- Seals a mouthpiece on the end of a soprano saxophone and lets it slide for tuning.
- Datum: the tube's tip. The seat is the last 30 mm of the brass tube, 10.75 mm in diameter at the tip and widening evenly to 11.35 mm.
- Mouthpiece shanks are bored 14 mm.
- The mouthpiece must start by hand without tearing anything, then hold where the player leaves it.
- Wet breath, grease, and many fittings a day.
- A repairer must be able to replace it at the bench.
- 300 a year.

Between the seat and a 14 mm bore there is 1.3 to 1.6 mm a side. The filler has to squeeze, seal when wet and slide when greased. Sheet cork does all three and scrapes off when it is worn, so I wrap a strip round the tube and glue it.

The cork is 1.5 mm thick and covers the whole 30 mm seat. It follows the seat's taper, so the outside runs from 13.8 mm at the tip to 14.4 mm at the far end. The mouthpiece starts with 0.1 mm of clearance a side, which spares the cork's front edge. It meets the cork 10 mm on, and from there the squeeze grows to 0.2 mm a side. The player feels it tighten and has the last 20 mm to tune in.

CAD program (CadQuery, mm):

```python
"""Tip cork. A strip, glued round the neck; its scarf and its sanded edge are not drawn.

z = 0 is the wide end of the seat; the tube's tip is at z = 30.
"""

import cadquery as cq

CORK_L, CORK_T, CORK_TIP_D, CORK_D = 30, 1.5, 13.8, 14.4  # tapered for the 14 mm shank bore of a soprano mouthpiece

result = (
    cq.Workplane("XZ")
    .polyline([
        (CORK_D / 2 - CORK_T, 0),
        (CORK_D / 2, 0),
        (CORK_TIP_D / 2, CORK_L),
        (CORK_TIP_D / 2 - CORK_T, CORK_L),
    ])
    .close()
    .revolve(360, (0, 0, 0), (0, 1, 0))
)
```
